Design the motor shaft of a robot's torso joint. It carries the magnets, drives a strain wave gear and is held by a brake at rest. z runs along the axis towards the gear.

- Two ball bearings, 15 x 24 x 5, at z = 25.5 to 30.5 and 42.5 to 47.5, preloaded towards each other by a light spring. Their inner rings are 17.9 mm across.
- Magnet ring with a 26 mm bore, z = 32 to 42, bonded on.
- Wave generator with a 13.5 mm H7 bore, z = 52 to 58, pressed on.
- Brake disc with a 15.04 mm bore and a flat 6.83 mm from the axis, z = 16 to 22.4.
- A 10 mm tube, which turns with the output, passes through the whole length.
- Torque 0.28 N m, speed up to 3,600 rpm, in a sealed housing.
- Quantity: one a year.

The load is small; what counts is that four seats run true round a tube. So the shaft is turned from 7075-T6 bar, with the second end held true in a collet.

An 11 mm bore clears the inner tube by 0.5 mm a side. The thinnest round wall, under the wave generator, is then 1.28 mm, and 0.28 N m shears it at only 1 MPa.

Both bearing journals are 15.01 mm, a light press fit. The shoulders beside them are 17.4 mm, so they touch the inner rings only. The magnets' seat leaves 0.012 mm a side for retaining compound, and a 28 mm collar, 1 mm thick, sets their place. The generator's seat is 0.06 mm over its bore in diameter, which holds it without a key.

Behind the rear bearing the shaft runs on to z = 15.5. A flat there, 6.8 mm from the axis, drives the brake disc.

The model, in build123d:

```python
"""Torso rotor shaft."""

import math
from build123d import *

LEAD = 0.4  # lead-in chamfer of bores, spigots and shaft ends
RETAIN = 0.012  # gap a side for retaining compound
TIGHT = 0.005  # interference a side of a ball bearing's seat
PRESS = 0.03  # interference a side in the wave generator's H7 bore
ROTOR_BORE = 13
ROTOR = (32, 42)
REAR_BEARING, FRONT_BEARING = 25.5, 42.5  # z of the two 6802 rotor bearings
B6802 = (15, 24, 5)
HUB_R = 14
SPLINE = (52, 58)
CUP_BORE = 5.5
WAVE_BORE = 6.75
BRAKE_STUB = 10
BRAKE_FLAT = (6.8, 23)  # on the torso's rotor shaft, to drive the disc: x, z of its end


def rotor_shaft_outline(longer=0):
    journal, start = B6802[0] / 2 + TIGHT, REAR_BEARING - longer
    return [
        (CUP_BORE, start), (journal, start, LEAD), (journal, REAR_BEARING + B6802[2]), (8.7, REAR_BEARING + B6802[2]), (8.7, ROTOR[0] - 1),
        (HUB_R, ROTOR[0] - 1), (HUB_R, ROTOR[0]), (ROTOR_BORE - RETAIN, ROTOR[0]), (ROTOR_BORE - RETAIN, ROTOR[1], LEAD), (8.7, ROTOR[1]), (8.7, FRONT_BEARING),
        (journal, FRONT_BEARING), (journal, SPLINE[0], 0.3), (WAVE_BORE + PRESS, SPLINE[0]), (WAVE_BORE + PRESS, SPLINE[1], 0.3), (CUP_BORE, SPLINE[1])]


def chamfered(outline):
    """The corners of an outline, with its chamfers worked out."""
    points = []
    for before, (r, z, *c), after in zip(outline[-1:] + outline, outline, outline[1:] + outline[:1]):
        for other in (before, after) if c else ():
            far = math.dist((r, z), other[:2])
            points.append((r + (other[0] - r) * c[0] / far, z + (other[1] - z) * c[0] / far))
        if not c:
            points.append((r, z))
    return points


def outline_of(points, mode=Mode.ADD):
    """Adds a polygon to the sketch, whichever way round its points run."""
    area = sum(a[0] * b[1] - a[1] * b[0] for a, b in zip(points, points[1:] + points[:1]))
    Polygon(*(points if area > 0 else points[::-1]), align=None, mode=mode)


def turn(outline, mode=Mode.ADD):
    with BuildSketch(Plane.XZ) as half:
        outline_of(chamfered(outline))
    revolve(half.sketch, Axis.Z, mode=mode)


def block(x, y, z, mode=Mode.ADD):
    """A box between these limits; a single number stands for plus and minus."""
    spans = [sorted(v) if isinstance(v, tuple) else (-v, v) for v in (x, y, z)]
    with Locations(tuple((a + b) / 2 for a, b in spans)):
        Box(*(b - a for a, b in spans), mode=mode)


longer = BRAKE_STUB

with BuildPart() as shaft:
    turn(rotor_shaft_outline(longer))
    if longer:
        block((BRAKE_FLAT[0], HUB_R), HUB_R, (0, BRAKE_FLAT[1]), Mode.SUBTRACT)

result = shaft.part
```
